Lock pawl for a ratchet wrist cuff, 200,000 a year. It must hold the bow, and lift by key or thumb. Origin at the bow's pivot, +y to the chain; the bow closes clockwise.

- Post: 3.6 diameter at (-6.6,71.8), in a channel 3.5 high.
- Bow teeth: tips at radius 68.5, 1.3 deep, pitch 1.8°, steep flanks leaning 9°. One flank stands 5.7° clockwise of +y.
- Spring: 3.1 outside, 0.5 wire, 11.5 long fitted, pushing 9 N along a line at 150° from +x, 7.5 from the post's centre.
- Key: axis (11,76.5), bit 7 long and 1.5 thick, swinging 27° clockwise from -x.
- Case: a ledge slopes from (10.5,81.8) to (15.8,79.5) and stops the pawl. Its left side runs from (8.9,80.7) to (7.7,76.5), then straight down, and is open where the key's bit swings. Screw bosses 5 in diameter stand at (-12.5,73.5) and (0,87.5); the second stops the pawl's lift at 13°. The right edge, at x 15.7, is open from y 79.5 to 89 for the thumb.

The teeth take 181 N as the bow is pulled open. A thumb may push 40 N. Sweat can get in.

One flat outline does all the jobs, so I make it a zinc die casting, 3.25 mm thick, tumbled and plated in black nickel.

Three teeth match the bow's pitch and overlap its teeth by 1.05 mm. The load passes 0.6 to 2 mm to the locking side of the post, so a pull draws them in. If one tooth takes all 181 N, its root shears at about 29 MPa. The 3.9 mm bore leaves play for plating.

A lobe lies above the key's bit, which lifts the pawl about 10°; the teeth clear at about 7°. The tail rests on the ledge and ends in a round nub about 2 mm outside the case. It acts 22.8 mm from the post, so 3 to 4 N beats the spring. At 40 N the tail sees 40 × 9.6 / 4.6 = about 83 MPa.

A spigot 1.8 mm across and 2.5 mm long keeps the spring in place during assembly. It lies on the parting plane, so it needs no slide.

CAD program (FreeCAD, mm):

```python
"""Pawl. A pull on the bow draws its teeth in. The key's bit lifts it by the lobe; a thumb, by the nub.

Drawn from the bow's pivot, then moved: the finished part's origin is the post's centre, at half thickness.
"""

import FreeCAD as App
import Part
from FreeCAD import Vector
from math import acos, atan2, cos, radians, sin, tan

CHANNEL = 3.5
SIDE_PLAY = 0.25  # of bow and pawl in the channel's height
BLADE = CHANNEL - SIDE_PLAY  # thickness of bow and pawl
FIT_DRAFT = 1
PLAY = 0.3  # in running fits, before plating
POST_D = 3.6
BOW_R = 36
BOW_CENTRE = Vector(0, 32.5, 0)
TIP_R = BOW_CENTRE.y + BOW_R
TOOTH_H = 1.3
PITCH, FIRST_TOOTH, TOOTH_LAND, TOOTH_LEAN = 1.8, 15, 0.2, 0.18
RIGHT_SHUT = 1.5  # degrees that the bow is pushed in
NUB_AT, NUB_R = Vector(16.2, 81.2, 0), 1.7
PAWL_AT = Vector(-6.6, 71.8, 0)
HUB_R = 3.2
PAWL_TEETH, ROOT_GAP, BACKLASH = 3, 0.25, 0.2
PAWL_FRONT = RIGHT_SHUT + FIRST_TOOTH - 6 * PITCH - BACKLASH  # just behind the bow's seventh tooth, whose flank stands at 5.7 degrees
JAW_X, JAW_Y, GULLET_X, LOBE_X, LOBE_Y, PAWL_CORNER = 7.3, 70.7, 3, 8.3, 78.2, 1
TAIL_Y, TAIL_W, TAIL_ROOT_R, BACK_X, BACK_Y = 82.9, 3.1, 2, 4.7, 83.1
SPRING_LEVER = 7.5
SPRING_ANGLE = 150
POCKET_W = 3.6
SPIGOT_D, SPIGOT_L = 1.8, 2.5
UP = Vector(0, 0, 1)
SPRING_SEAT = App.Placement(PAWL_AT, App.Rotation(UP, SPRING_ANGLE)) * App.Placement(
    Vector(0, -SPRING_LEVER, 0), App.Rotation()
)  # +x runs along the spring


def polar(radius, angle):
    """The point at this angle from +y, clockwise: the way a bow closes."""
    return Vector(radius * sin(radians(angle)), radius * cos(radians(angle)), 0)


def touch(centre, radius, point, side):
    """Where the tangent from this point meets the circle: side 1 where the outline joins it, -1 where it leaves."""
    reach = point - centre
    angle = atan2(reach.y, reach.x) + side * acos(radius / reach.Length)
    return centre + Vector(radius * cos(angle), radius * sin(angle), 0)


def sawtooth(front, count, tip_r):
    """Corners of ratchet teeth, from the front one's ramp back to the last one's steep flank."""
    tooth = [(TOOTH_H, PITCH - TOOTH_LAND), (0, TOOTH_LEAN + TOOTH_LAND), (0, TOOTH_LEAN), (TOOTH_H, 0)]
    return [polar(tip_r - down, front - i * PITCH + ahead) for i in range(count) for down, ahead in tooth]


def section(outline, z, inset):
    """The outline at level z, drawn in by the inset on every side."""
    turns = []
    for i, (start, end, radius) in enumerate(outline):
        u = (start - outline[i - 1][1]).normalize()
        v = (outline[(i + 1) % len(outline)][0] - end).normalize()
        n1, n2 = UP.cross(u), UP.cross(v)  # both point into the pawl
        if radius == 0:
            turns.append([start + (n1 + n2) * (inset / (1 + n1.dot(n2)))])
            continue
        if (end - start).Length > 0:
            centre = start + n1 * radius
        else:
            centre = start + (n1 + n2) * (radius / (1 + n1.dot(n2)))
        r = radius - inset
        turns.append([centre - n1 * r, centre + (u - v).normalize() * abs(r), centre - n2 * r])

    turns = [[point + UP * z for point in turn] for turn in turns]
    last = turns[-1][-1]
    edges = []
    for turn in turns:
        edges.append(Part.LineSegment(last, turn[0]).toShape())
        if len(turn) == 3:
            edges.append(Part.Arc(*turn).toShape())
        last = turn[-1]
    return Part.Wire(edges)


teeth, slant = sawtooth(PAWL_FRONT, PAWL_TEETH + 1, TIP_R + ROOT_GAP)[2:-2], 180 - SPRING_ANGLE
# corners with their radii, negative for inside corners
front = [
    (Vector(JAW_X, JAW_Y, 0), PAWL_CORNER),
    (Vector(GULLET_X, JAW_Y + PAWL_CORNER, 0), -PAWL_CORNER),
    (Vector(GULLET_X, LOBE_Y, 0), -PAWL_CORNER),
    (Vector(LOBE_X, LOBE_Y, 0), PAWL_CORNER),
    (Vector(LOBE_X, TAIL_Y, 0), -TAIL_ROOT_R),
]
hub = PAWL_AT + polar(HUB_R, slant - 90)
shoulder = hub + polar((BACK_Y - hub.y) / cos(radians(slant)), slant)
back = [
    (Vector(LOBE_X, TAIL_Y + TAIL_W, 0), PAWL_CORNER),
    (Vector(BACK_X, BACK_Y, 0), -PAWL_CORNER),
    (shoulder, PAWL_CORNER),
]
pocket = [
    SPRING_SEAT.multVec(Vector(x, y, 0))
    for x, y in [(HUB_R, -POCKET_W / 2), (0, -POCKET_W / 2), (0, POCKET_W / 2), (HUB_R, POCKET_W / 2)]
]

# where each turn starts and ends, and its radius
outline = [(hub, touch(PAWL_AT, HUB_R, teeth[-1], -1), HUB_R)]
outline += [(point, point, 0) for point in reversed(teeth)]
outline += [(point, point, radius) for point, radius in front]
outline += [(touch(NUB_AT, NUB_R, front[-1][0], 1), touch(NUB_AT, NUB_R, back[0][0], -1), NUB_R)]
outline += [(point, point, radius) for point, radius in back]
outline += [(point, point, 0) for point in pocket]

inset = BLADE / 2 * tan(radians(FIT_DRAFT))
half = Part.makeLoft([section(outline, 0, 0), section(outline, BLADE / 2, inset)], True, True)
bore_r = (POST_D + PLAY) / 2
bore = Part.makeCone(bore_r, bore_r + inset, BLADE / 2, PAWL_AT, UP)
# a spigot keeps the spring on
spigot = Part.makeCylinder(
    SPIGOT_D / 2,
    2 * SPIGOT_L,
    SPRING_SEAT.multVec(Vector(-SPIGOT_L, 0, 0)),
    SPRING_SEAT.Rotation.multVec(Vector(1, 0, 0)),
)

half = half.cut(bore)
pawl = half.fuse(half.mirror(Vector(0, 0, 0), UP)).fuse(spigot)
result = pawl.translated(PAWL_AT * -1)
Part.show(result)
```
